Job: hold the fixed end of the ball screw that raises a robot's 600 kg lift, and carry its reducer. Datum: the screw's axis, 48 mm above the seat on the chassis, and the block's front face.

- Two thrust bearings, 47 mm outside and 15 mm wide each, start at the front face. A separate cap holds them with four M6 screws at ±26 mm across and ±22 mm up.
- A 32 mm lock nut sits behind them.
- The reducer's face is 55 mm behind the front. It has a 40 mm pilot and M5 screws at ±37 mm across and ±22 mm up.

The screw pushes rearward, toward the reducer, with 13.4 kN. On a lower-stop crash it pulls with up to 32 kN. On one side another gearbox hangs 54 mm from the axis, down to 73 mm above the seat. 400 a year.

The push of 13.4 kN goes into a shoulder behind the bearings. The 47 mm bore is 30 mm deep and steps down to 40 mm, so the shoulder sees 13,400 / 478 = 28 MPa. The same 40 mm bore clears the lock nut and centres the reducer, which keeps screw and drive in line.

The load acts 48 mm above the seat, so the block wants to tip. Its foot is 152 mm wide and 18 mm thick, with four M10 screws at ±64 and ±15.5 mm. At 32 kN the two screws farther from the tipping edge take about 17 kN each. Where the 10.5 mm fillet ends, that bends the foot at roughly 95 MPa, well within 7075-T6.

Above the foot the body narrows to 90 mm and ends 81 mm above the seat, 9 mm clear of the neighbouring gearbox. It is milled from solid, with the bearing bore and the reducer's pilot on one axis.

CAD program (OpenSCAD, mm):

```openscad
// Bearing block.

$fn = 96;
eps = 0.01;

SIDES = [-1, 1];
CLEAR_10 = 11;  // clearance hole
LEAD_IN = 0.5;
PIVOT_H = 48;
THRUST_L = 55;
THRUST_W = 152;
THRUST_FOOT = 18;
THRUST_OVER = 33;
THRUST_BORE = 40;
THRUST_BOLTS = corners(64, 15.5);
CAP_HOLES = corners(26, 22);
CAP_SCREW = 6;
BEARING_D = 47;
BEARING_W = 15;
REDUCER_HOLES = corners(37, 22);
TAP_DEPTH = 15;
FOOT_FILLET = 10.5;

function corners(x, y) = [for (j = SIDES, i = SIDES) [i * x, j * y]];

module holes(d, z0, z1, points = [[0, 0]]) {
    for (p = points)
        translate([p[0], p[1], z0])
            cylinder(d = d, h = z1 - z0);
}

// 90 degree lead-in, from a hole of d to wide, in a face at z = 0 that looks up
module mouth(d, wide) {
    depth = (wide - d) / 2;
    translate([0, 0, -depth])
        cylinder(r1 = d / 2, r2 = wide / 2 + eps, h = depth + eps);
}

half = [
    [THRUST_W / 2, -PIVOT_H],
    [THRUST_W / 2, THRUST_FOOT - PIVOT_H],
    [45, THRUST_FOOT - PIVOT_H],
    [45, THRUST_OVER - 3],
    [42, THRUST_OVER]
];

module outline() {
    // rounds only the inner corners, where the body meets the feet
    offset(r = -FOOT_FILLET)
        offset(delta = FOOT_FILLET)
            polygon(concat(half, [for (i = [len(half) - 1 : -1 : 0]) [-half[i][0], half[i][1]]]));
}

module block() {
    difference() {
        translate([0, 0, -THRUST_L])
            linear_extrude(height = THRUST_L)
                outline();

        holes(THRUST_BORE, -THRUST_L - eps, eps);
        holes(BEARING_D, -2 * BEARING_W, eps);
        mouth(BEARING_D, BEARING_D + 2 * LEAD_IN);
        translate([0, 0, -THRUST_L])
            mirror([0, 0, 1])
                mouth(THRUST_BORE, THRUST_BORE + 2 * LEAD_IN);

        holes(CAP_SCREW, -TAP_DEPTH, eps, CAP_HOLES);
        holes(5, -THRUST_L - eps, TAP_DEPTH - THRUST_L, REDUCER_HOLES);

        // bolts down through the feet: points are (x, z), depths are -y
        rotate([90, 0, 0])
            holes(CLEAR_10, 0, PIVOT_H + eps, [for (p = THRUST_BOLTS) [p[0], p[1] - THRUST_L / 2]]);
    }
}

block();
```
